In a glue-melting head, a hot sleeve stands inside a cooler jacket. This ring centres its top and covers the mains leads. 300 a year.

Datum: the sleeve's top, on its axis.
- Sleeve 44 mm outside; jacket bore 50 mm; cartridge 25.2 mm.
- The cartridge's flange, 31 x 42 mm at any angle, rests 10 mm up and presses with about 240 N.
- Pockets at 17.4 mm radius hold a 6 mm heater (180°), a 6.5 mm cut-out (140°) and a 6 mm probe (40°). The ring must keep all three from rising.
- An earth screw with a 6 mm washer sits at 18 mm radius, 100°.
- 220 V leads join heater, cut-out and earth, and leave through the jacket at 140°, 3 mm up. The probe's 2 mm lead leaves upward.
- 200 °C in use, 216 °C in a fault.

Heat, mains voltage and centring meet in one piece. PTFE insulates, conducts little heat and bears 216 °C. It is soft, but 240 N over the roughly 490 mm² that the slots leave under the flange is only 0.5 MPa.

The ring is turned from tube, 49.95 mm outside with a 26.4 mm bore. A skirt reaches 3 mm down between sleeve and jacket and centres one in the other. The body is 10 mm high, which sets the flange's height.

A curved gallery, 5 mm wide and 6 mm deep, is milled from below between 100° and 180°. It leaves a 4 mm roof over the live leads. Being narrower than heater and cut-out, it holds them down by their rims: the cut-out by the inner 0.7 mm only, as its way out opens the other side, though its soft sleeve is also squeezed in its pocket. A 7 mm recess over the earth screw stops the ring from turning.

At 140° a slot leads out to the jacket's hole. At 40° a 5 mm slot, which holds the probe down by its rim too, goes right through to the edge, so the probe's lead rises outside the flange, whatever its angle.

PTFE grows about 0.013% per kelvin: at a mean of 150 °C that is 49.95 x 0.00013 x 130 = 0.84 mm on the outside, and a jacket at 100 °C leaves it only 0.14 mm. Squeezed by 0.7 mm, a closed ring with a 25.6 mm bore would shut on the cartridge, which has just 0.4 mm of play there. So a 5 mm slot at 280°, opposite the earth screw, cuts the ring open from bore to edge and through its full height. In use it closes by 0.7 x 3.14 = 2.2 mm, and the 26.4 mm bore narrows to 26.1 mm, clear of the cartridge.

The slot can't thin the skirt, whose wall grows too. Hot sleeve and jacket leave it 2.95 mm. Bored to 44.2 mm, the skirt is 2.88 mm thick and grows to 2.92 mm; at 44.05 mm it would reach 3.00 mm and jam.

CAD program (build123d, mm):

```python
"""Upper ring. Its skirt centres the sleeve's top in the jacket. It roofs the mains leads, holds heater, probe and cut-out down by their rims, and is keyed by the earth screw's head."""

import math
from build123d import *

RIGHT = (1, 0, 0)
BACK = (0, 1, 0)
UP = (0, 0, 1)
DOWN = (0, 0, -1)


def facing(point, way):
    """A place whose z runs along way, and whose x stays the product's x where it can."""
    return Plane(point, x_dir=BACK if abs(way[0]) == 1 else RIGHT if way[0] == 0 else UP, z_dir=way).location


LEAD_IN = 0.5
JACKET_BORE = 50
RING_PLAY = 0.05
UPPER_RING = 10
RING_SKIRT = 3
SKIRT_PLAY = 0.2  # room for the skirt's wall to grow when hot
GALLERY = 5
GALLERY_DEEP = 6
RING = JACKET_BORE - RING_PLAY
SLEEVE = 44
RING_BORE = 26.4  # still clear of the cartridge when the hot ring is squeezed
POCKETS_AT, HEATER_ANGLE, PROBE_ANGLE, CUTOUT_ANGLE = 17.4, 180, 40, 140
EARTH_ANGLE = 100
EARTH_RECESS = 7
SLEEVE_EARTH_AT = 18
SLIT_ANGLE = 280


def polar(radius, angle, z):
    return radius * math.cos(math.radians(angle)), radius * math.sin(math.radians(angle)), z


def bosses(diameter, length, points=((0, 0, 0),), way=UP, mode=Mode.ADD):
    with Locations(*(facing(p, way) for p in points)):
        Cylinder(diameter / 2, length, align=(Align.CENTER, Align.CENTER, Align.MIN), mode=mode)


def holes(diameter, depth, points=((0, 0, 0),), way=DOWN):
    bosses(diameter, depth, points, way, Mode.SUBTRACT)


def pads(size, radius, length, points=((0, 0, 0),), way=UP, mode=Mode.ADD):
    """Prisms on a rectangle with round corners, or on a slot if the radius is half its width."""
    with BuildSketch(mode=Mode.PRIVATE) as outline:
        if 2 * radius >= min(size):
            SlotOverall(max(size), min(size), rotation=90 * (size[1] > size[0]))
        elif radius:
            RectangleRounded(*size, radius)
        else:
            Rectangle(*size)
    with Locations(*(facing(p, way) for p in points)):
        add(Solid.extrude(outline.face(), (0, 0, length)), mode=mode)


def pockets(size, radius, depth, points=((0, 0, 0),), way=DOWN):
    pads(size, radius, depth, points, way, Mode.SUBTRACT)


def outline(points, radii=()):
    """A polygon, with a radius at the corners that radii lists as (corner, radius)."""
    face = Face(Wire.make_polygon(points))
    for corner, radius in radii:
        face = face.fillet_2d(radius, [face.vertices().sort_by_distance(corner)[0]])
    return face if face.normal_at().Z > 0 else -face


def turned(*points, mode=Mode.ADD):
    """Revolves the profile through (diameter, z) points about z."""
    revolve(Plane.XZ * outline([(d / 2, z) for d, z in points]), Axis.Z, mode=mode)


skirt = SLEEVE + SKIRT_PLAY
with BuildPart() as ring:
    turned((RING_BORE, 0), (skirt, 0), (skirt, LEAD_IN - RING_SKIRT), (skirt + 2 * LEAD_IN, -RING_SKIRT), (RING, -RING_SKIRT), (RING, UPPER_RING), (RING_BORE, UPPER_RING))
    with BuildSketch():
        SlotArc(Edge.make_circle(POCKETS_AT, start_angle=EARTH_ANGLE, end_angle=HEATER_ANGLE), GALLERY)
    extrude(amount=GALLERY_DEEP, mode=Mode.SUBTRACT)
    holes(EARTH_RECESS, GALLERY_DEEP, [polar(SLEEVE_EARTH_AT, EARTH_ANGLE, 0)], UP)
    for angle, depth in ((CUTOUT_ANGLE, GALLERY_DEEP), (PROBE_ANGLE, UPPER_RING)):  # the leads' ways out, clear of the cartridge's flange
        with Locations(Rot(0, 0, angle)):
            pockets((2 * (RING / 2 - POCKETS_AT) + GALLERY, GALLERY), GALLERY / 2, RING_SKIRT + depth, [(RING / 2, 0, -RING_SKIRT)], UP)
    with Locations(Rot(0, 0, SLIT_ANGLE)):  # the slit that closes as the ring grows in the jacket
        pockets((RING, GALLERY), 0, RING_SKIRT + UPPER_RING, [(RING / 2, 0, -RING_SKIRT)], UP)

result = ring.part
```
